Mechanics set the steering ratio of a rental car with this piece, which holds a link with a 1.4 mm pin on a servo arm at any radius from 10.5 to 16 mm, in steps of 1 mm or less, while the shaft may stall at 3.14 N m. Radii count from the shaft and heights from the arm's top face: the arm is 3.0 mm thick and has a bed 2.9 mm wide and 1.05 mm deep from radius 11.25 to 21.75 mm, with vee teeth at 0.8 mm pitch in both sides, and under it a 1.5 mm slot from 8.75 to 21.05 mm, through which a 1.4 x 4 mm screw comes from below. The hub's raised boss is 8.8 mm across, mud and water are normal, and 3,000 are needed a year.

Single holes cannot lie 1 mm apart, so the slider has three holes 3.2 mm apart and moves in 0.8 mm steps. Four settings join up to cover 9.5 to 18.3 mm.

It is moulded in PA6-GF30, with the fine teeth formed in the tool. The tongue is 2.8 mm wide and 1.0 mm deep, with five teeth a side that take the force along the arm. The screw only holds it down.

That screw sits under the nose, 5.2 mm outboard of the middle hole and clear of the links. Its pilot is blind, with 0.4 mm of skin above, and the screw bites 2.0 mm. The plate is 7 mm wide and 1.8 mm thick, and its heel clears the hub's boss at the innermost setting.

The innermost hole passes through the plate alone. At 9.5 mm a stall puts 331 N on 1.4 x 1.8 mm, or 131 MPa, so this hole may wear oval and needs testing.

All three holes are drawn at 1.475 mm, since the pin's own 1.4 mm would leave the link no room to turn. They must finish at 1.45 to 1.50 mm, which gives the pin 0.05 to 0.10 mm of play.

The model, in CadQuery:

```python
"""Horn slider. The origin is the middle hole, level with the arm's top face; the outer end points to -y and the shaft lies toward +y."""

import cadquery as cq

DRAFT = 1
EDGE_R = 0.2
LINK_D = 1.475  # the holes, in which the link's 1.4 mm pin turns; 1.45 to 1.50 as moulded
LINK_PITCH = 3.2
SLIDER_W = 7
SLIDER_T = 1.8
SLIDER_NOSE, SLIDER_CORNER, SLIDER_HEEL = 7, 3.7, 6.5  # from the middle hole to the outer end, the heel's corners and its crown
RACK_PITCH = 0.8
RACK_R = 0.15
TONGUE_TEETH = 5
TONGUE_W = 2.8
TONGUE_H = 1
SLIDER_SCREW_Y = -5.2
SLIDER_PILOT_D = 1.1
SLIDER_SKIN = 0.4


def tongue_outline(steps=0, play=0):
    """The slider's tongue about its middle hole, or its bed with room for so many steps: rounded vees in the middle, plain round ends."""
    travel, teeth, half = steps * RACK_PITCH, TONGUE_TEETH + steps, (TONGUE_W + play) / 2
    side = [(half + k % 2 * RACK_PITCH / 2, travel - k * RACK_PITCH / 2) for k in range(2 * teeth + 1)]
    side.append((half, SLIDER_SCREW_Y))
    outline = cq.Sketch()
    for sx in (-1, 1):
        for (x1, y1), (x2, y2) in zip(side, side[1:]):
            outline = outline.segment((sx * x1, y1), (sx * x2, y2))
    return (
        outline.arc((half, travel), (0, travel + half), (-half, travel))
        .arc((half, SLIDER_SCREW_Y), (0, SLIDER_SCREW_Y - half), (-half, SLIDER_SCREW_Y))
        .assemble()
        .vertices("not <Y")
        .fillet(RACK_R)
        .reset()
    )


half = SLIDER_W / 2
plate = (
    cq.Sketch()
    .arc((-half, half - SLIDER_NOSE), (0, -SLIDER_NOSE), (half, half - SLIDER_NOSE))
    .segment((half, half - SLIDER_NOSE), (half, SLIDER_CORNER))
    .arc((half, SLIDER_CORNER), (0, SLIDER_HEEL), (-half, SLIDER_CORNER))
    .segment((-half, SLIDER_CORNER), (-half, half - SLIDER_NOSE))
    .assemble()
    .vertices(">Y")
    .fillet(3 * EDGE_R)
    .reset()
)
slider = (
    cq.Workplane("XY")
    .placeSketch(plate)
    .extrude(SLIDER_T, taper=DRAFT)
    .faces(">Z")
    .edges()
    .fillet(EDGE_R)
    .faces(">Z")
    .workplane(origin=(0, 0, 0))
    .pushPoints([(0, -LINK_PITCH), (0, 0), (0, LINK_PITCH)])
    .hole(LINK_D)
)

# Toothed tongue, and the blind pilot of the screw
tongue = tongue_outline().push([(0, 0), (0, -LINK_PITCH)]).circle(LINK_D / 2, mode="s").reset()
pilot = (
    cq.Workplane("XY", origin=(0, SLIDER_SCREW_Y, -TONGUE_H))
    .circle(SLIDER_PILOT_D / 2)
    .extrude(TONGUE_H + SLIDER_T - SLIDER_SKIN)
)
slider = slider.union(cq.Workplane("XY").placeSketch(tongue).extrude(-TONGUE_H)).cut(pilot)

result = slider
```
